Four colour LEDs on a drone's flight board must be seen from all round and from above, and the board needs protection from knocks. Design the window over it. Take z from the cage's equator and radii from the vertical axis.

- It rests on the body's rim at z 4.2, whose opening has a radius of 21.5.
- A cover holds it from above. The cover's recess has a radius of 22.1 and its ceiling at z 5.2; within a radius of 20.8 the ceiling rises to z 6.3. Over that is a hole of radius 19.75, up to z 7.3.
- Inside: a board of radius 15 with its top at z 6.0, and an aerial wire reaching radius 13.4 and z 10.8. Radio must pass.
- Blade tips come within 25.5 of the axis between z 13 and 16.
- Rooms up to 35 °C, with warm electronics below; falls of 1.5 m.
- Quantity: 30,000 a year.

Light, radio and knocks together point to polycarbonate, here injection moulded in a clear blue, which dims red light somewhat. The wall is 1 mm.

The top is a half sphere of 17 mm outside radius, centred at z 9.5. It clears the aerial and stays more than 8 mm from the blade tips. Below it the piece widens to a flange of 19.6 mm radius, which passes the cover's hole with 0.15 mm to spare and stands 1.5 mm above the cover. A foot of 22 mm radius and 1 mm thickness lies on the body's rim, where the cover traps it. The dome thus needs no screws, which could crack it.

The hidden inside corners are rounded 0.5 mm, since polycarbonate cracks from sharp ones. The corner in plain sight, where the half sphere meets the top of the flange at z 8.8, is rounded 0.5 mm as well: if it were sharp, a knock from the side could start a crack there. A flat 0.6 mm deep on the foot takes the gate, so its remnant neither shows nor touches the cover.

The model, in OpenSCAD:

```openscad
// Dome.

$fn = 144;

WALL = 1;
DECK = 4.2;
COVER_TOP = DECK + WALL;
DOME_R = 17;
DOME_Z = 9.5;
DOME_WALL = 1;
DOME_FLANGE_R = 19.6;
DOME_FLANGE_TOP = 8.8;
DOME_FOOT_R = 22;
DOME_FILLET = DOME_WALL / 2;  // in the inside corners
DOME_FLAT = DOME_FOOT_R - 0.6;  // a flat on the foot keeps the gate's vestige off the cover
eps = 0.01;

// the dome's arc, from just above its equator to its top
function dome_arc(r, steps = 32) =
    [for (i = [0:steps]) let (a = 1 + 89 * i / steps) [r * cos(a), DOME_Z + r * sin(a)]];

// the arc of radius r that rounds corner p between its neighbours a and b
function rounded(a, p, b, r, steps = 10) =
    let (
        u = (a - p) / norm(a - p),
        v = (b - p) / norm(b - p),
        half = acos(u * v) / 2,
        centre = p + (u + v) / norm(u + v) * r / sin(half),
        from = p + u * r / tan(half) - centre,
        to = p + v * r / tan(half) - centre,
        sweep = 180 - 2 * half
    )
    [for (i = [0:steps])
        centre + (from * sin(sweep * (1 - i / steps)) + to * sin(sweep * i / steps)) / sin(sweep)];

module dome_room() {
    bore = DOME_FLANGE_R - DOME_WALL - 0.1;
    inside = DOME_R - DOME_WALL;
    arc = dome_arc(inside);
    foot = [DOME_FOOT_R, DECK];
    mouth = [bore + 0.1, DECK];
    corner = [bore, DOME_FLANGE_TOP - DOME_WALL];
    neck = [inside + 0.05, DOME_FLANGE_TOP - DOME_WALL];
    polygon(concat(
        arc,
        [[0, DECK - 0.5], [DOME_FOOT_R, DECK - 0.5], foot],
        rounded(foot, mouth, corner, DOME_FILLET + DOME_WALL),
        rounded(mouth, corner, neck, DOME_FILLET),
        [neck]
    ));
}

module dome_section() {
    arc = dome_arc(DOME_R);
    foot = [DOME_FOOT_R, COVER_TOP];
    flange = [DOME_FLANGE_R, COVER_TOP];
    shoulder = [DOME_FLANGE_R - 0.08, DOME_FLANGE_TOP];
    neck = [DOME_R + 0.02, DOME_FLANGE_TOP];
    polygon(concat(
        arc,
        [[0, DECK], [DOME_FOOT_R, DECK], foot],
        rounded(foot, flange, shoulder, DOME_FILLET),
        rounded(flange, shoulder, neck, 0.9),
        rounded(shoulder, neck, arc[0], DOME_FILLET)  // a knock from the side bends the dome here
    ));
}

module dome() {
    difference() {
        rotate_extrude()
            difference() {
                dome_section();
                dome_room();
            }
        translate([DOME_FLAT, -DOME_FOOT_R, DECK - 1])
            cube([DOME_FOOT_R - DOME_FLAT + eps, 2 * DOME_FOOT_R, WALL + 2]);
    }
}

dome();
```
